We need the drive-end shield of a 4 kW enclosed motor. It closes the frame and carries the main bearing. All positions run forward from the frame's end face.

- Frame: a 168 mm recess, 5 deep, and four M5 through-holes at ±87 across, ±47.5 up.
- Bearing: 72 mm outside, 19 wide, lying from 4 to 23 mm forward. A loose steel ring, 94 mm outside and 5 thick, clamps it from inside, drawn up by three M5 screws from outside on an 80 mm circle at 30, 150 and 270 degrees.
- Shaft: 30 mm. A circlip on it, against the bearing's front, reaches 24.5 mm forward and 38 mm across. A rubber V-ring on it rubs on your outer face at 30 mm forward, out to 43 mm diameter.
- Winding and leads: they reach 14.5 mm forward, between 100 and 152 mm diameter.

The bearing brings 1,550 N sideways. Along the shaft it brings 775 N inward: the drive's push of 900 N, less 125 N from a spring at the far bearing. With no push, the spring's 125 N acts outward. The motor gets hosed and sweats inside, so water must get out at the bottom. 30,000 a year.

At 30,000 a year a cup with two side ears suits die casting in A380. The 4 mm floor is stiffened by six ribs, 3 mm thick and 8 high, which end 2.5 mm short of the leads.

The spigot (167.96 mm) and the bearing seat (72.02 mm) are turned in one chucking, because any error between them shifts the rotor in its air gap. The seat is 18.7 mm deep, so the 19 mm bearing stands 0.3 proud and the clamp ring bears on it, not on the casting. Outward thrust lands on a shoulder that is open to 64 mm and touches only the outer ring. The 775 N inward goes through the clamp ring to the three screws, about 260 N each, and from their heads into the casting.

The shaft passes through with 0.5 mm all round. A pocket 46 mm across, which ends 25.5 mm forward, clears its circlip by 1 mm. The V-ring gets a turned land 45 mm across. A low collar round it keeps jets off and is cut open below, so that water runs out. The casting's cut starts 19 mm below the axis, under the V-ring's lip, so it stops at 30.5 mm forward and leaves the land 0.5 mm to turn all round. Level with the finished land, it would leave a patch 14 mm wide with no metal to turn, which might stay rough or low. Below the land the cut's floor stands 0.5 mm proud, a sill that water runs over. A 6 mm hole at the bottom of the floor takes a drain plug. It sits 77 mm straight below the axis, with its lower edge at 80 mm, while the cup reaches 80.5 mm at the floor and 81.5 mm at the mouth: 1.5 mm of water stays in the cup at most. Set 22 mm to one side, the hole would have its lower edge at only 77 mm, and up to 4.5 mm would stay.

The model, in CadQuery:

```python
"""Front shield.

X = 0 is the frame's end face, forward is -X and Z is up.
FRAME_X and FRONT_SEAT are measured back from a shoulder on the shaft, 38 mm forward of that face.
"""

from math import cos, radians, sin, tan
import cadquery as cq

BOTH = (-1, 1)
QUARTERS = [(i, j) for i in BOTH for j in BOTH]
STOCK = 0.5
CHAMFER = 0.5  # on the spigot and the mouth of the bearing seat
CLEAR = {4: 4.5, 5: 5.5}  # ISO 273 holes
FRAME_X = 38
RIM_R = 87.5
WALL = 4
SPIGOT_D = 168
SPIGOT_L = 4.5
SPIGOT_PLAY = 0.04
FIN_TIP = 92.5
FLANGE_H = 108
EAR_T = 5
FRONT_BOLTS = [(i * 87, j * 47.5) for i, j in QUARTERS]
FRONT_BEARING = (30, 72, 19)
FRONT_SEAT = 15
BORE_FIT = 0.02
FRONT_FACE, SCREW_FACE, FRONT_SEAL, FRONT_FLOOR = -29, -28, -30, FRONT_SEAT - FRAME_X
RELIEF_D, RELIEF_L, ABUTMENT_D, ABUTMENT_L, HUB_GAP, SHAFT_GAP, SEAL_FACE_D = 46, 2.5, 64, 0.7, 0.3, 0.5, 45
RETAINER_D = 94
RETAINER_CIRCLE = 80
RETAINER_BOLTS = [(RETAINER_CIRCLE / 2 * cos(radians(a)), RETAINER_CIRCLE / 2 * sin(radians(a))) for a in (30, 150, 270)]
DRAIN_D, FRONT_DRAIN, SPARE_DRAIN = 6, (0, -77), (74, 13)
RIBS = 6


def outline(points, rounds=()):
    """A polygon; rounds: (index of a corner, radius)."""
    face = cq.Face.makeFromWires(cq.Wire.makePolygon([cq.Vector(x, y, 0) for x, y in points], close=True))
    for k, radius in rounds:
        corner = cq.Vector(*points[k], 0)
        nearest = min(face.Vertices(), key=lambda v: v.Center().sub(corner).Length)
        face = face.fillet2D(radius, [nearest])
    return face.outerWire()


def turned(points, rounds=()):
    """A half section, turned about the X axis."""
    section = cq.Workplane("XY").newObject([outline(points, rounds)]).toPending()
    return section.revolve(360, (0, 0, 0), (1, 0, 0))


def across(x):
    return cq.Workplane("YZ", origin=(x, 0, 0))


def round_spigot(way):
    """The room round a shield's spigot, which points that way."""
    r, end = (SPIGOT_D - SPIGOT_PLAY) / 2, way * SPIGOT_L
    return turned([(0, r), (end - way * CHAMFER, r), (end, r - CHAMFER), (end, 120), (0, 120)])


def front_casting():
    spigot, seat, hub = SPIGOT_D / 2 + STOCK, FRONT_BEARING[1] / 2 - STOCK, FRONT_FLOOR + FRONT_BEARING[2] - HUB_GAP + STOCK
    eye, seal, floor, inner = FRONT_BEARING[0] / 2, FRONT_SEAL - STOCK, FRONT_FLOOR + ABUTMENT_L, FRONT_FACE + WALL

    flange = (
        cq.Workplane("ZY", origin=(STOCK, 0, 0))
        .rect(FLANGE_H, 2 * FIN_TIP)
        .extrude(EAR_T + STOCK, taper=2)
        .cut(across(STOCK).circle(SPIGOT_D / 2).extrude(-EAR_T - STOCK))
    )
    shell = turned(
        [(seal, eye - 0.3), (seal, SEAL_FACE_D / 2), (FRONT_SEAL - 5, 23), (FRONT_SEAL - 5, 25.5), (SCREW_FACE, 28), (SCREW_FACE, 45.5),
         (FRONT_FACE - 3, 46.2), (FRONT_FACE - 3, 48.5), (FRONT_FACE, 51), (FRONT_FACE, RIM_R - 1.5), (STOCK, RIM_R), (STOCK, spigot + 0.2),
         (SPIGOT_L, spigot), (SPIGOT_L, 81.5), (inner, 80.5), (inner, seat + 5), (hub, seat + 4.4), (hub, seat + 0.2), (floor, seat - 0.3),
         (floor - ABUTMENT_L / 2, ABUTMENT_D / 2), (floor - ABUTMENT_L, RELIEF_D / 2 - STOCK), (floor - RELIEF_L, RELIEF_D / 2 - 0.7), (floor - RELIEF_L, eye)],
        rounds=[(4, 2), (5, 0.8), (6, 1), (7, 1), (8, 3), (9, 2), (14, 1.5), (15, 1.5)],
    )
    body = flange.union(shell)
    body = body.edges("%CIRCLE").filter(lambda e: abs(e.Center().x + EAR_T) < 0.1).fillet(3)

    boss_l = hub - inner + 1
    bosses = (
        across(inner - 1)
        .polarArray(seat + 6, 30, 360, len(RETAINER_BOLTS))
        .circle(5 + boss_l * tan(radians(2)))
        .extrude(boss_l, taper=2)
    )
    ribs = across(inner).polarArray(60.5, 0, 360, RIBS).rect(44, 3).extrude(8, taper=3)
    body = body.union(bosses).union(ribs)

    # The guard round the seal is open below, so that water runs out, but the land keeps its stock; a spare drain is cast shut
    spread = 2 * 6 * tan(radians(5))
    opening = across(FRONT_SEAL - STOCK - 6).center(0, -25).rect(14 + spread, 12 + spread).extrude(6, taper=5)
    spare = across(FRONT_FACE).pushPoints([SPARE_DRAIN]).circle(4).extrude(1, taper=10)
    return body.cut(opening).cut(spare)


d, outer, width = FRONT_BEARING
hub = FRONT_FLOOR + width - HUB_GAP
eye_r, seat_r = d / 2 + SHAFT_GAP, (outer + BORE_FIT) / 2

bore = turned([
    (FRONT_SEAL - 1, 0), (FRONT_SEAL - 1, SEAL_FACE_D / 2),
    (FRONT_SEAL, SEAL_FACE_D / 2), (FRONT_SEAL, eye_r),
    (FRONT_FLOOR - RELIEF_L, eye_r), (FRONT_FLOOR - RELIEF_L, RELIEF_D / 2),
    (FRONT_FLOOR - ABUTMENT_L, RELIEF_D / 2), (FRONT_FLOOR - ABUTMENT_L, ABUTMENT_D / 2),
    (FRONT_FLOOR, ABUTMENT_D / 2), (FRONT_FLOOR, seat_r),
    (hub - CHAMFER, seat_r), (hub, seat_r + CHAMFER),
    (hub, RETAINER_D / 2), (0, RETAINER_D / 2), (0, 0),
])
bolt_holes = across(0).pushPoints(FRONT_BOLTS + RETAINER_BOLTS).circle(CLEAR[5] / 2).extrude(FRONT_FACE)
drain = across(FRONT_FACE).pushPoints([FRONT_DRAIN]).circle(DRAIN_D / 2).extrude(WALL + 2)

result = front_casting().cut(bore).cut(round_spigot(1)).cut(bolt_holes).cut(drain)
```
